Twelve covers in a row close the open underside of an overhead busway. One is taken out by hand, with a screwdriver, wherever a box is plugged in, and goes back when the box moves. In mm, x from the centreline, z up from the underside.
- The row lies between end caps 2,834 apart and must be free to grow; joint covers close over its last 40 at each end.
- Recess 122 wide; its lower edges have rebates 3.5 wide and 3.5 high, for the screwdriver.
- Pockets from x 56.8 to 62.5, both sides, up to z 18.5, have a catch edge at x 61, z 13.5, rounded to a radius of 0.5.
- The slots' plastic skirts hang down to z 3.7, between x -45.2 and 54.2.
- Nothing may stand below z 0.
- A 1 mm wire must not get in.
- Aluminium housing, 20 °C at fitting, up to 52 °C in use; flame retardant.
- 120,000 a year; any mould must open straight.

Springy hooks, flame resistance and 120,000 a year point to injection-moulded PC-ABS.

The plate is 121.4 mm wide and 2 mm thick. Its upper and lower halves are shifted by 17 mm, so neighbours overlap and no gap opens straight up between them. At 234 mm pitch the row is 2,825 mm long, which leaves 9 mm. Over 32 K it outgrows the housing by about 4 mm.

Four hooks, 10 mm wide and 1.2 mm thick, rise into the pockets. Each must bend 0.9 mm to pass the edge. Over the 9.6 mm above the rim that strains the root by 1.5 x 1.2 x 0.9 / 9.6² = 1.8 per cent, which suits occasional use. The catch slopes at 45 degrees, so it lets go when the cover is pried.

A lip 40 mm long stands 2 mm out into each rebate for the screwdriver. Rims up to z 4.5 overlap the recess wall above the rebates. The side gap is then 0.3 mm, or 0.6 mm with the cover pushed over.

The joints between covers must keep the wire out too. If the rims only butted there, a 1 mm wire would get in from the rebate, over the lower half's edge, where neighbours stand more than 1 mm apart, which the 9 mm allows. So the rims lap by the same 17 mm: the lower half's projecting end has rims up to z 4.5, and the upper half's, cut back 1.5 mm at each side, has rims that stand inside those and reach out over them, from z 4.8 to 6. With all 9 mm at one joint, 8 mm of lap remains. The gaps between lapped rims are 0.3 mm, or 0.6 mm with a cover pushed over or up. Below the outreach the plate is cut away, so the mould still opens straight. To come out, a cover swings down at its lower half's projecting end, then draws off the next one.

The part in OpenSCAD (millimetres):

```openscad
// Slot cover.

$fn = 96;

SIDES = [-1, 1];
RECESS_W = 122;
CATCH_TOP = 18.5;
DRAFT = 1;
COVER_PITCH = 234;
COVER_LAP = 17;
COVER_WALL = 2;
COVER_PLAY = 0.3;
COVER_W = RECESS_W - 2 * COVER_PLAY;
RIM_H = 4.5;
LIP_L = 40;
LIP_OUT = 2;
LIP_T = 1.5;
HOOK_W = 10;
HOOK_T = 1.2;
HOOK_LEAN = 0.2;
HOOK_PITCH = 140;
BARB = 1;
BARB_Z = 13.1;

edge = COVER_W / 2;
top = CATCH_TOP - COVER_PLAY;
neck = edge + HOOK_LEAN;
lap_edge = edge - HOOK_T - COVER_PLAY;  // the upper half's end fits between the next cover's rims

module plate() {
    difference() {
        for (half = SIDES)  // the plate's halves are shifted to form the laps
            translate([0, half * COVER_LAP / 2, COVER_WALL / 2 + half * COVER_WALL / 4])
                cube([COVER_W, COVER_PITCH, COVER_WALL / 2], center = true);
        for (side = SIDES)  // the upper half's end is cut back
            translate([side * edge, (COVER_PITCH + COVER_LAP) / 2, COVER_WALL / 2])
                cube([2 * (edge - lap_edge), 2 * COVER_LAP, 2 * COVER_WALL], center = true);
    }
    for (side = SIDES)  // feet for the rims on the lower half's end
        translate([side * (COVER_W - HOOK_T) / 2, -COVER_PITCH / 2, 3 * COVER_WALL / 4])
            cube([HOOK_T, COVER_LAP, COVER_WALL / 2], center = true);
}

module pry_lips() {
    linear_extrude(LIP_T)
        offset(r = LIP_OUT / 2)
            square([COVER_W + LIP_OUT, LIP_L - LIP_OUT], center = true);
}

// rims close the housing's pry rebates
module rim() {
    h = RIM_H - COVER_WALL;
    inset = h * tan(DRAFT);
    linear_extrude(h, scale = [1 - 2 * inset / HOOK_T, 1 - 2 * inset / COVER_PITCH])
        square([HOOK_T, COVER_PITCH], center = true);
}

// on the upper half's end, a rim stands inside the next cover's and reaches out over it
module lap_rim() {
    under = RIM_H + COVER_PLAY;
    lean = (under - COVER_WALL) * tan(DRAFT);
    rotate([90, 0, 0])
        linear_extrude(COVER_LAP, center = true)
            polygon([
                [lap_edge - HOOK_T, COVER_WALL], [lap_edge, COVER_WALL],
                [lap_edge + lean, under], [edge, under],
                [edge, under + HOOK_T], [lap_edge - HOOK_T + lean, under + HOOK_T]
            ]);
    translate([lap_edge - HOOK_T, -COVER_LAP / 2 - HOOK_T, COVER_WALL])  // a web ties it to the cover's own rim
        cube([edge - lap_edge + HOOK_T, HOOK_T, under + HOOK_T - COVER_WALL]);
}

// slender hooks, with a long lead-in and a 45 degree catch that lets go when pried
module hook() {
    rotate([90, 0, 0])
        linear_extrude(HOOK_W, center = true)
            polygon([
                [edge - HOOK_T, COVER_WALL], [edge, COVER_WALL],
                [neck, BARB_Z], [neck + BARB, BARB_Z + BARB],
                [edge, top], [neck - HOOK_T, top]
            ]);
}

union() {
    plate();
    pry_lips();
    for (side = SIDES)
        translate([side * (COVER_W - HOOK_T) / 2, -COVER_LAP / 2, COVER_WALL])
            rim();
    translate([0, COVER_PITCH / 2, 0]) {
        lap_rim();
        mirror([1, 0, 0]) lap_rim();
    }
    for (end = SIDES)
        translate([0, end * HOOK_PITCH / 2, 0]) {
            hook();
            mirror([1, 0, 0]) hook();
        }
}
```
